A server technician must be able to read a cable's identity without unplugging it. The label goes on a round braided sleeve, 3.2 mm in diameter, and must offer a field of at least 25 × 25 mm. It has to stay on at 0 to 85 °C, even lying in water or glycol mix, and must go on after the cable is finished, when neither end can pass through a closed loop. 100,000 are needed yearly.

The sleeve's circumference is only about 10 mm, so a label wrapped flat round it cannot show a 25 mm field. A flag can. One strip passes round the sleeve and its two leaves stick to each other, which also lets it go on after the ends are finished.

The material is white polyester (PET) film, 0.1 mm thick, with adhesive on one side. A steel-rule die cuts it, as the outline is a plain strip about 74 × 28 mm.

The loop has an inner radius of 1.62 mm, leaving 0.02 mm for adhesive over the sleeve. The second leaf dips into a small valley beside the sleeve and then follows the first for about 30 mm. That gives a field of 28 × 30 mm. The outer corners are rounded to 1 mm, so they are less likely to lift. The adhesive's hold in coolant is to be tested.

The model, in CadQuery:

```python
"""Flag label."""

from math import copysign, cos, radians, sin
import cadquery as cq

SLEEVE_D = 3.2
LABEL_W, FILM, GLUE, LABEL_CORNER = 28.0, 0.1, 0.02, 1.0
WRAP_R, VALLEY_R, VALLEY = SLEEVE_D / 2 + GLUE, 0.8, 70
FLAG = [(4.5, 5, -62), (7.5, 20, 18), (9.5, 0, 0)]


def normal(heading):
    """The unit vector to the left of a heading."""
    return cq.Vector(-sin(radians(heading)), cos(radians(heading)))


def folded(start, heading, folds, thickness):
    """The edge view of bent sheet, from a point on its middle line."""
    point = cq.Vector(*start)
    middle = [(point, heading)]
    for flat, radius, angle in folds:
        point = point + cq.Vector(cos(radians(heading)), sin(radians(heading))) * flat
        middle.append((point, heading))
        if angle:
            bend = copysign(radius + thickness / 2, angle)
            centre = point + normal(heading) * bend
            for turned in (heading + angle / 2, heading + angle):
                point = centre - normal(turned) * bend
                middle.append((point, turned))
            heading += angle

    left = [(p + normal(h) * (thickness / 2)).toTuple()[:2] for p, h in middle]
    right = [(p - normal(h) * (thickness / 2)).toTuple()[:2] for p, h in reversed(middle)]

    # Up one side of the sheet and back down the other: flat, bend, flat, ...
    section = cq.Workplane("YZ").moveTo(*left[0])
    for side in (left, right):
        if side is right:
            section = section.lineTo(*side[0])
        section = section.lineTo(*side[1])
        for halfway, end, flat_end in zip(side[2::3], side[3::3], side[4::3]):
            section = section.threePointArc(halfway, end).lineTo(*flat_end)
    return section.close()


def wrap_folds():
    """The label's second leaf: round the lead, down into the valley, then along the first leaf."""
    wrap, valley, slope, pitch = WRAP_R + FILM / 2, VALLEY_R + FILM / 2, radians(VALLEY), FILM + GLUE
    fall = (wrap * (1 + cos(slope)) - pitch - valley * (1 - cos(slope))) / sin(slope)
    run = (wrap + valley) * sin(slope) + fall * cos(slope)
    (root, rise_r, rise), (stem, lean_r, lean), end = FLAG
    return [(FILM, WRAP_R, 180 + VALLEY), (fall, VALLEY_R, -VALLEY), (root + FILM - run, rise_r - pitch, rise), (stem, lean_r + pitch, lean), end]


first_leaf = folded((0, -WRAP_R - FILM / 2), 180, FLAG, FILM).extrude(LABEL_W)
second_leaf = folded((0, -WRAP_R - FILM / 2), 0, wrap_folds(), FILM).extrude(LABEL_W)

label = first_leaf.union(second_leaf)
label = label.edges().filter(lambda e: e.Length() < 2 * FILM).fillet(LABEL_CORNER)

result = label
```
